- Closes the electronics tray of a palm-sized quadcopter; instructors open it often, by hand.
- Datum: centre of the tray's rim; x aft, y right, z up.
- Tray: 32 x 33 mm outside, 29.6 x 30.6 mm inside. Arms 5.2 mm wide leave its corners at 45°, each with a 2 mm wire channel from 19 mm out.
- Four ledges on the tray's x walls, at y ±7.3, 2.6 mm long. They reach in 0.8 mm, are 0.6 mm thick at the tip and slope down at 45° to the wall.
- The right wall's outer top edge is bevelled for a fingernail, 0.6 mm in and 1.2 mm down, over x ±7.9.
- Circuit board 2.8 mm below the rim; its sockets reach x ±12.2. It needs cooling air.
- A 1.2 mm aerial stands at x -6.6, y 11.
- Propellers sweep 3.3 mm above the rim.
- Handling loads only, but it must stay on in a crash. 250 a year.

Frequent opening rules out glue, and screws would need bosses in a small tray. The cover slides instead. Four rigid dovetails, 2 mm deep, go under the ledges with 0.3 mm of vertical play and overlap them by 0.6 mm. Only the plate bends: two ramped lips, 0.8 mm deep, ride over the right wall and drop behind it, while two square lips on the left end the slide. To open it, a fingernail in the wall's bevel lifts the right edge until the ramped lips clear the wall, and the cover slides back to the right.

It is printed in ABS with the outer face on the bed. The dovetails' 45° flanks then need no support, and the plate bends along its layers. At 0.8 mm it is four layers thick and stays 2.5 mm below the propellers.

Four 11 mm openings on a 14 mm square let air in and leave 3 mm bars between them. One passes the aerial with 0.9 mm to spare. Short horns slope down on to the arms, slotted over the wire channels.

CAD program (build123d, mm):

```python
"""Top cover."""

import math
from build123d import *

WALL = 1.2  # two beads of the 0.6 mm nozzle
LAYER = 0.2
PLAY = 0.2  # a side, in printed pockets
ROTOR_PITCH = 60
ARM_REACH = ROTOR_PITCH / math.sqrt(2)
ARM_W = 5.2
ROOT_BLEND, RING_BLEND = 6, 4
SLOT_W, SLOT_FROM, SLOT_TO = 2, 19, 35  # wire channel, measured along the arm from the middle
SOCKET_D = 7.3
RING_D = SOCKET_D + 2 * WALL
DECK_L, DECK_W = 32, 33
POCKET_L = DECK_L - 2 * WALL
POCKET_W = DECK_W - 2 * WALL
COVER_T, COVER_HORN = 0.8, 23  # the horns run so far out along the arms
OPENING_D, OPENING_PITCH = 11, 14
COVER_LIP_L, COVER_LIP_H, LIP_PITCH, LIP_RAMP = 3, 0.8, 12, 1.4  # two lips stop the cover on the left, two ramped ones lock it on the right
HOOK_PITCH = 14.6
HOOK_L = 2.6
HOOK_H = 2
HOOK_PLAY = 0.3
LEDGE_W, LEDGE_LAND = 0.8, 0.6


def plan():
    """Outline of deck, arms and motor rings, blended into each other."""
    with BuildSketch() as sketch:
        Rectangle(DECK_L, DECK_W)
        for angle in (45, -45):
            Rectangle(2 * ARM_REACH, ARM_W, rotation=angle)
        with GridLocations(ROTOR_PITCH, ROTOR_PITCH, 2, 2):
            Circle(RING_D / 2)
        reach = lambda v: math.hypot(v.X, v.Y)
        fillet([v for v in sketch.vertices() if ARM_REACH - RING_D < reach(v) < ARM_REACH - WALL], RING_BLEND)
        fillet([v for v in sketch.vertices() if reach(v) < DECK_L], ROOT_BLEND)
    return sketch.sketch


with BuildPart() as cover:
    extrude(plan(), COVER_T)
    # The horns slope down on to the arms
    with BuildSketch(Plane.XZ):
        Polygon((0, 0), (COVER_HORN, 0), (COVER_HORN, LAYER), (COVER_HORN - COVER_T + LAYER, COVER_T), (0, COVER_T), align=None)
    revolve(axis=Axis.Z, mode=Mode.INTERSECT)
    with BuildSketch():
        with GridLocations(OPENING_PITCH, OPENING_PITCH, 2, 2):
            Circle(OPENING_D / 2)
        with PolarLocations((SLOT_FROM + SLOT_TO) / 2, 4, 45):
            SlotOverall(SLOT_TO - SLOT_FROM, SLOT_W)
    extrude(amount=COVER_T, mode=Mode.SUBTRACT)
    # The left lips end the slide. The right ones ride over the tray's wall, for which the plate bends along its layers, and drop behind it
    edge, foot = POCKET_W / 2 - PLAY, -COVER_LIP_H
    with BuildSketch(Plane.YZ, mode=Mode.PRIVATE) as lips:
        Polygon((-edge, 0), (-edge, foot), (WALL - edge, foot), (WALL - edge, 0), align=None)
        Polygon((edge - WALL / 2 - LIP_RAMP, 0), (edge - WALL / 2, foot), (edge, foot), (edge, 0), align=None)
    # Dovetails, at 45 degrees so that they print without support
    leg, tip, neck = POCKET_L / 2 - LEDGE_W - PLAY, POCKET_L / 2 - PLAY, PLAY - LEDGE_LAND - HOOK_PLAY
    with BuildSketch(Plane.XZ, mode=Mode.PRIVATE) as hook:
        Polygon((leg - WALL, 0), (leg - WALL, -HOOK_H), (tip - PLAY, -HOOK_H), (tip, PLAY - HOOK_H), (tip, neck - LEDGE_W), (leg, neck), (leg, 0), align=None)
        mirror(about=Plane.YZ)
    for side in (-1, 1):
        extrude(Pos(X=side * LIP_PITCH / 2) * lips.sketch, COVER_LIP_L / 2, both=True)
        extrude(Pos(Y=side * HOOK_PITCH / 2) * hook.sketch, HOOK_L / 2, both=True)

result = cover.part
```
